Design one half of a split joint between a drone's landing leg and its crossbar. The other half is its mirror image across the plane of the two tubes' axes.

Both tubes are 20 mm. The datum is where their axes meet. The crossbar starts about 14 mm from the leg's axis and has a cross hole for an M4 bolt at 31 mm. One joint serves front and rear: the leg stands 7° off square to the bar in front, and about 5.9° at the rear. The leg has no holes here, so the joint must grip it; the legs are already bent and fixed at both ends when it goes on.

A hard landing pulls the bar with 200 N. Stones, mud and fertiliser reach it. 12,000 of this half are needed each year.

A joint that goes on sideways and grips a plain tube is two half shells. I mould them in PA6-GF30, which is stiff enough to keep its clamp and does not corrode.

The leg's bore is 20 mm, but each half stops 0.3 mm short of the parting plane. Two M3 screws, in the corners beside the bar and 21 mm along it from the datum, close that gap and grip 48 mm of leg. Hexagon pockets take either their nuts or their heads.

I set the angle at 6.9°. The bar's bore is 20.5 mm, and over 25 mm of bar that play allows 1.1°, which just takes in the rear leg, 1.0° off. The bar does not rely on grip, since the M4 bolt goes through it, with a raised pad for its head or nut. The shell is about 3.2 mm thick round the leg and 2.8 mm round the bar, and a 3 mm web ties it to the screw bosses.

CAD program (OpenSCAD, mm):

```openscad
// Tee half B.

$fn = 96;

DRAFT = 0.7;
M3_CLEAR = 3.4;
M4_CLEAR = 4.5;
SKID_D = 20;
TEE_D = 26.5;
TEE_L = 48;
TEE_BRANCH = 39;
TEE_GAP = 0.6;
TEE_ANGLE = 6.9;
TEE_PLAY = 0.5;
TEE_SCREW = [-21, 15.5];
TEE_BOSS = [9.5, 9];
TEE_BOLT = -31;
TEE_PAD = [8.5, 13.8];
TEE_WEB = 3;
TEE_NUT_POCKET = [5.7, 2.5];  // across flats, deep

SIDES = [1, -1];  // up and down the leg from the bar

eps = 0.01;
r = TEE_D / 2;
seam = TEE_GAP / 2;

// A convex outline, drawn up by depth and narrowing by the draft.
module drafted(depth, draft = DRAFT) {
    hull() {
        linear_extrude(eps) children();
        translate([0, 0, depth - eps])
            linear_extrude(eps)
                offset(delta = -depth * tan(draft)) children();
    }
}

module drafted_disc(diameter, depth, draft = DRAFT) {
    cylinder(h = depth, r1 = diameter / 2, r2 = diameter / 2 - depth * tan(draft));
}

module along_leg() {
    rotate([0, 0, TEE_ANGLE]) rotate([-90, 0, 0]) children();
}

module along_branch() {
    rotate([0, -90, 0]) children();
}

module at_screws() {
    for (side = SIDES)
        translate([TEE_SCREW[0], side * TEE_SCREW[1], 0]) children();
}

module tee_outline() {
    hull() {
        rotate(TEE_ANGLE)
            translate([-r - 12, -TEE_L / 2])
                square([2 * r + 14, TEE_L]);
        translate([-TEE_BRANCH, -r - 2])
            square([1, 2 * r + 4]);
    }
}

module web_outline() {
    offset(r = 2) offset(delta = -2)
        polygon([
            [-r + 4, -TEE_L / 2 + 1],
            [-r + 1, TEE_L / 2 - 3],
            [TEE_SCREW[0] - 4, r + 4],
            [TEE_BOLT, r - 3],
            [TEE_BOLT, 3 - r],
            [TEE_SCREW[0] - 4, -r - 4]
        ]);
}

// Half a tee: it clamps the leg, and is bolted through the crossbar.
module tee_half_a() {
    pocket = TEE_NUT_POCKET[0];
    pocket_depth = TEE_NUT_POCKET[1];

    difference() {
        union() {
            intersection() {
                union() {
                    along_leg() cylinder(h = TEE_L + 4, r = r, center = true);
                    along_branch() cylinder(h = TEE_BRANCH + 2, r = r - 0.2);
                }
                translate([0, 0, seam]) drafted(TEE_D, 1) tee_outline();
            }
            translate([0, 0, seam]) drafted(TEE_WEB, 1) web_outline();
            at_screws()
                translate([0, 0, seam])
                    drafted_disc(TEE_BOSS[0], TEE_BOSS[1] + pocket_depth - seam, 1);
            translate([TEE_BOLT, 0, SKID_D / 2])
                drafted_disc(TEE_PAD[0], TEE_PAD[1] - SKID_D / 2, 1);
        }

        along_leg() cylinder(h = 2 * TEE_L, d = SKID_D, center = true);
        along_branch() cylinder(h = 2 * TEE_BRANCH, d = SKID_D + TEE_PLAY);
        at_screws() {
            translate([0, 0, seam - eps]) drafted_disc(M3_CLEAR + 0.2, TEE_D);
            translate([0, 0, TEE_BOSS[1]])
                cylinder(h = 2 * pocket_depth, r = pocket / 2 / cos(30), $fn = 6);
        }
        translate([TEE_BOLT, 0, 0]) cylinder(h = 40, d = M4_CLEAR, center = true);
    }
}

mirror([0, 0, 1]) tee_half_a();
```
